A cleaning drone needs a removable rain cover over its electronics, 300 a year, for sun, spray and −15 to 50 °C. It closes round a flat aluminium plate of 283 × 311 mm with cut corners, whose edge carries a soft lip seal that stands out 1.3 mm; measured from the plate's top face and centre (y rearward), it is held by M3 screws into spacers 6 mm high at (±91, −148) and 22 mm high at (±91, 148), and hinge parts at the corners come within 3.2 mm below that face. Under it stand a controller of 45 × 85 mm, 27.5 mm high, in the middle, and lower units at nose and tail, and it also carries a power button with a 12 mm thread, near the rear edge, that reaches 23 mm inward and must not sit in a puddle.

At 300 a year a large injection mould isn't worth cutting, so I vacuum form the cover from ASA, which stands sunlight, with a 2 mm wall. The walls have 3° of draft to leave the mould. The rim ends 2.5 mm below the plate's top, 0.7 mm above the hinge parts. Trimming holds about ±0.5 mm, and a rim 3 mm below the top would clear them by only 0.2 mm. The skirt passes the plate's edge by 0.67 mm. From 20 down to −15 °C the ASA shrinks more than the aluminium plate, by 155.5 × 0.000072 × 35 = 0.39 mm at each end, so a skirt 0.3 mm closer on every side would bind. The seal's lip lies 1.5 mm above the plate's top, where the draft brings the skirt in to 0.59 mm. At 20 °C it squeezes the lip seal by 1.3 − 0.59 = 0.7 mm as it slides down. At 50 °C it stands 155.5 × 0.000072 × 30 = 0.34 mm further out, and still squeezes the seal by 0.4 mm.

Four tapered wells, 6.8 mm across at the bottom, bring the skin down onto the spacers. The screws then clamp plastic against metal and don't bend the roof. Their seats are faced and drilled 4 mm after forming, which gives an M3 screw 0.5 mm of play. The cold needs it: at −15 °C each seat moves inward by 174 × 0.000072 × 35 = 0.44 mm, and the usual 3.4 mm hole would give only 0.2 mm. The screw's 5.7 mm head has 0.55 mm of play in its well, so it stays clear of the wall.

The button's 12.2 mm hole lies on the rear slope, which falls 12°, so water runs off it. The crown is 53 mm above the plate and clears the controller and its leads. Beads along the nose creases and two low oval steps on the crown are formed in the same pull.

The part in CadQuery (millimetres):

```python
"""Canopy. z = 0 lies 22 mm below the plate's top face; x and y count from the plate's centre, y rearward."""

import math
import cadquery as cq

SHELL_X, SHELL_Y, SHELL_CUT_X, SHELL_CUT_Y = 144.3, 158.3, 103.1, 118.1  # the skirt passes the plate's edge by 0.67, and at -15 °C shrinks 0.39 toward it
SHELL_RIM, SHELL_WALL, SHELL_DRAFT = 19.5, 2, 3  # the rim clears the hinge parts by 0.7, for trimming within 0.5
CROWN_X, CROWN_Y, CROWN_Z = 85, 44, 75
CROWN_FRONT, CROWN_REAR = (CROWN_X, -CROWN_Y, CROWN_Z), (CROWN_X, CROWN_Y, CROWN_Z)
TAIL, TAIL_FOOT, SIDE_REAR, SIDE_MID = (86, 156, 51), (102, 157, 28), (143, 119, 31), (143, -9, 31)
BROW, CHEEK, SIDE_FRONT, CHIN, NOSE = (83, -47, 71), (143, -11, 28), (143, -118, 28), (103, -157, 26), (46, -157, 43)
STEP_ANGLE = 55  # the hood steps down to the nose
RIB_R, RIB_H, RIB_END = 4, 1.2, 2
OVALS, OVAL_H = [(47, 33), (28, 17)], 0.6
WELL_X, WELL_Y, WELL_D, WELL_DRAFT = 91, 148, 6.5, 5  # formed in the canopy, so that the screws bear on the shell itself; WELL_D counts at the skin's underside, and the taper makes it 6.8 at the seat
WELL_HOLE = 4  # for M3, with play for the 0.44 that a seat moves inward at -15 °C
SPACER_L = {-1: 6, 1: 22}
BUTTON_Y, BUTTON_HOLE = 141, 12.2
BELLY_KEEL = (96, -119, -112)
BELLY_FLOOR = BELLY_KEEL[2]
DECK_GAP = 40
DECK_T = 2
DECK_OUT = DECK_GAP / 2 + DECK_T
CLIP_Y = 29


def sin(degrees):
    return math.sin(math.radians(degrees))


def cos(degrees):
    return math.cos(math.radians(degrees))


def tan(degrees):
    return math.tan(math.radians(degrees))


WELLS = [(x, y) for y in (-WELL_Y, WELL_Y) for x in (-WELL_X, WELL_X)]
WELL_SEATS = [(x, y, DECK_OUT + SPACER_L[1 if y > 0 else -1] + SHELL_WALL) for x, y in WELLS]
TAIL_SLOPE = math.degrees(math.atan2(CROWN_Z - TAIL[2], TAIL[1] - CROWN_Y))
BUTTON_SEAT = (0, BUTTON_Y, CROWN_Z - (BUTTON_Y - CROWN_Y) * tan(TAIL_SLOPE))  # on the canopy's skin, where water runs off it


def across(point):
    x, y, z = point
    return -x, y, z


def facet(a, b, c):
    """The plane through three corners of a shell, facing away from z = 0."""
    a, b, c = cq.Vector(a), cq.Vector(b), cq.Vector(c)
    normal = (b - a).cross(c - a)
    return cq.Plane(a, b - a, normal if normal.z > 0 else normal * -1)


def faceted(facets):
    """The room in the shell. Drafted walls, cut by each facet and by its twin on the left."""
    half = [(SHELL_CUT_X, -SHELL_Y), (SHELL_X, -SHELL_CUT_Y), (SHELL_X, SHELL_CUT_Y), (SHELL_CUT_X, SHELL_Y)]
    room = (
        cq.Workplane("XY", origin=(0, 0, SHELL_RIM))
        .polyline(half + [(-x, -y) for x, y in half])
        .close()
        .offset2D(-SHELL_WALL, "intersection")
        .extrude(-BELLY_FLOOR, taper=SHELL_DRAFT)
    )
    for plane in facets:
        waste = cq.Workplane(plane).workplane(offset=-SHELL_WALL).rect(1000, 1000).extrude(500)
        room = room.cut(waste)
        if abs(plane.zDir.x) > 1e-6:
            room = room.cut(waste.mirror("YZ"))
    return room


def rib(a, b, r):
    """A round-ended bead along the crease from a to b."""
    a, b = cq.Vector(a), cq.Vector(b)
    end = (b - a).Length / 2 - (RIB_END + RIB_R - r)
    middle = (a + b) * 0.5 - cq.Vector(0, 0, RIB_R - RIB_H)
    return (
        cq.Workplane(cq.Plane(middle, b - a, (b - a).cross(cq.Vector(0, 0, 1))))
        .moveTo(-end, 0)
        .threePointArc((-end + r - r * cos(45), -r * sin(45)), (-end + r, -r))
        .lineTo(end - r, -r)
        .threePointArc((end - r + r * cos(45), -r * sin(45)), (end, 0))
        .close()
        .revolve(360, (0, 0, 0), (1, 0, 0))
    )


def canopy_body(skin):
    """The room under the canopy (skin 0), or the canopy's whole outer body (skin SHELL_WALL)."""
    step = (CROWN_X, -CROWN_Y - cos(STEP_ANGLE), CROWN_Z - sin(STEP_ANGLE))
    hood = [cq.Plane.XY((0, 0, CROWN_Z)), facet(CROWN_REAR, TAIL, across(TAIL)), facet(CROWN_FRONT, CROWN_REAR, SIDE_MID),
            facet(CROWN_REAR, TAIL, SIDE_REAR), facet(TAIL, SIDE_REAR, TAIL_FOOT),
            facet(CROWN_FRONT, across(CROWN_FRONT), step), facet(CROWN_FRONT, SIDE_MID, step)]
    nose = [cq.Plane.XY((0, 0, BROW[2] + 1)), cq.Plane.ZX((0, CLIP_Y, 0)), facet(BROW, NOSE, across(NOSE)),
            facet(BROW, SIDE_FRONT, CHIN), facet(BROW, CHEEK, SIDE_FRONT)]
    body = faceted(hood).union(faceted(nose))
    for x, y, z in WELL_SEATS:
        body = body.cut(cq.Workplane(obj=cq.Solid.makeCone(
            WELL_D / 2 + SHELL_WALL, WELL_D / 2 + SHELL_WALL + SHELL_RIM * tan(WELL_DRAFT), SHELL_RIM,
            cq.Vector(x, y, z - SHELL_WALL))))
    if skin:
        shells = body.solids().val().shell([], skin).Shells()
        outer = max(shells, key=lambda s: s.BoundingBox().DiagonalLength)
        below = cq.Workplane("XY").rect(1000, 1000).extrude(SHELL_RIM)
        body = cq.Workplane(obj=cq.Solid.makeSolid(outer)).cut(below)
    for end in (NOSE, SIDE_FRONT):
        body = body.union(rib(BROW, end, RIB_R - SHELL_WALL + skin))
        body = body.union(rib(across(BROW), across(end), RIB_R - SHELL_WALL + skin))
    for k, (a, b) in enumerate(OVALS):
        body = body.union(
            cq.Workplane("XY", origin=(0, 0, CROWN_Z - SHELL_WALL + skin + k * OVAL_H))
            .ellipse(a + skin - SHELL_WALL, b + skin - SHELL_WALL)
            .extrude(OVAL_H)
        )
    return body


well_holes = cq.Workplane("XY").pushPoints(WELLS).circle(WELL_HOLE / 2).extrude(CROWN_Z)
button_hole = (
    cq.Workplane("XY", origin=BUTTON_SEAT)
    .transformed(rotate=(-TAIL_SLOPE, 0, 0))
    .circle(BUTTON_HOLE / 2)
    .extrude(2 * SHELL_WALL, both=True)
)

result = canopy_body(SHELL_WALL).cut(canopy_body(0)).cut(well_holes).cut(button_hole)
```
